A coreless motor in a small quadcopter needs a toothed wheel on its plain 1.0 mm shaft, which stands 5 mm out from the motor's front face. It drives a 53-tooth acetal gear of module 0.3 and profile shift -0.3 at 9.45 to 9.5 mm centres, give or take 0.06 mm, 5.3 to 1; that gear's teeth lie 2.3 to 4.3 mm from the motor face and can shift 0.2 mm toward it or 0.3 mm away. The motor gives up to 1.5 mN m at about 30,000 rpm, a 0.5 mm high nose surrounds the shaft's root, and the wheel is already on the shaft when the motor goes through a 6 mm hole; it runs dry, and 400,000 are made a year.

The ratio fixes ten teeth. So few teeth would be badly undercut at a 20° pressure angle, so I shift the profile by +0.3, which thickens the roots and cancels the wheel's -0.3 in the centre distance. The tips come to 3.7 mm, well inside the 6 mm hole.

Nylon 6, injection moulded, is tough and quiet against acetal. The part is a plain toothed cylinder 3.5 mm long. Set 1.4 mm from the motor face, it clears the nose and overlaps the gear at both ends through its end play.

A 0.93 mm bore makes a 0.07 mm press on the plain shaft, with about 0.7 mm of nylon left between bore and tooth root to carry the stretch. The bore is held within ±0.03 mm, since a looser one would slip and a tighter one might split. Its edges are chamfered to start the press, and the teeth have a lead-in at one end.

The part in OpenSCAD (millimetres):

```openscad
// Pinion. z = 0 is its end away from the motor; the end at z = 3.5 faces the motor.

$fn = 96;

DRAFT = 1.0;
LEAD_IN = 0.3;
MODULE = 0.3;
PINION_TEETH = 10;
SHIFT = 0.3;
BACKLASH = 0.06;
MOTOR_SHAFT_D = 1;
PINION_L = 3.5;
PINION_PRESS = 0.07;
BORE_CHAMFER = 0.12;

eps = 0.01;

function polar(r, a) = [r * cos(a), r * sin(a)];

// The involute function, in degrees.
function inv(a) = tan(a) * 180 / PI - a;


// A boss along z: d across at its tip at z = 0, growing toward its root, with a lead-in at its tip.
module spigot(d, length, draft = DRAFT) {
    rotate_extrude()
        polygon([
            [0, 0],
            [d / 2 - LEAD_IN, 0],
            [d / 2 + LEAD_IN * sin(draft), LEAD_IN * cos(draft)],
            [d / 2 + length * tan(draft), length],
            [0, length]
        ]);
}


// Involute teeth of 20 degrees; one points along +x.
module toothed(teeth, shift, tip_r) {
    pressure = 20;
    base_r = MODULE * teeth / 2 * cos(pressure);
    root_r = MODULE * (teeth / 2 - 1.35 + shift);
    low = max(base_r, root_r);
    steps = 12;
    root_steps = 4;

    // Half the angle that a tooth spans at radius r.
    function half(r) =
        (90 + (2 * shift * tan(pressure) - BACKLASH / 2 / MODULE) * 180 / PI) / teeth
        + inv(pressure) - inv(acos(min(base_r / r, 1)));

    radii = [
        if (low > root_r) root_r,
        for (k = [0 : steps]) low + (tip_r - low) * pow(k / steps, 1.5)
    ];
    last = len(radii) - 1;
    root_half = half(root_r);
    gap = 360 / teeth - 2 * root_half;

    polygon([
        for (k = [0 : teeth - 1])
            let (a = k * 360 / teeth)
            each [
                for (i = [0 : last]) polar(radii[i], a - half(radii[i])),
                polar(tip_r, a),
                for (i = [last : -1 : 0]) polar(radii[i], a + half(radii[i])),
                for (i = [1 : root_steps - 1]) polar(root_r, a + root_half + gap * i / root_steps)
            ]
    ]);
}


// The hole for the motor shaft, chamfered at both ends.
module bore(r, length, c) {
    rotate_extrude()
        polygon([
            [0, -eps],
            [r + c + eps, -eps],
            [r, c],
            [r, length - c],
            [r + c + eps, length + eps],
            [0, length + eps]
        ]);
}


difference() {
    intersection() {
        linear_extrude(PINION_L)
            toothed(PINION_TEETH, SHIFT, MODULE * (PINION_TEETH / 2 + 1 + SHIFT) - 0.02);
        spigot(MODULE * (PINION_TEETH + 2 + 2 * SHIFT) + 0.1, PINION_L);  // the teeth lead into mesh at z = 0
    }
    bore((MOTOR_SHAFT_D - PINION_PRESS) / 2, PINION_L, BORE_CHAMFER);
}
```
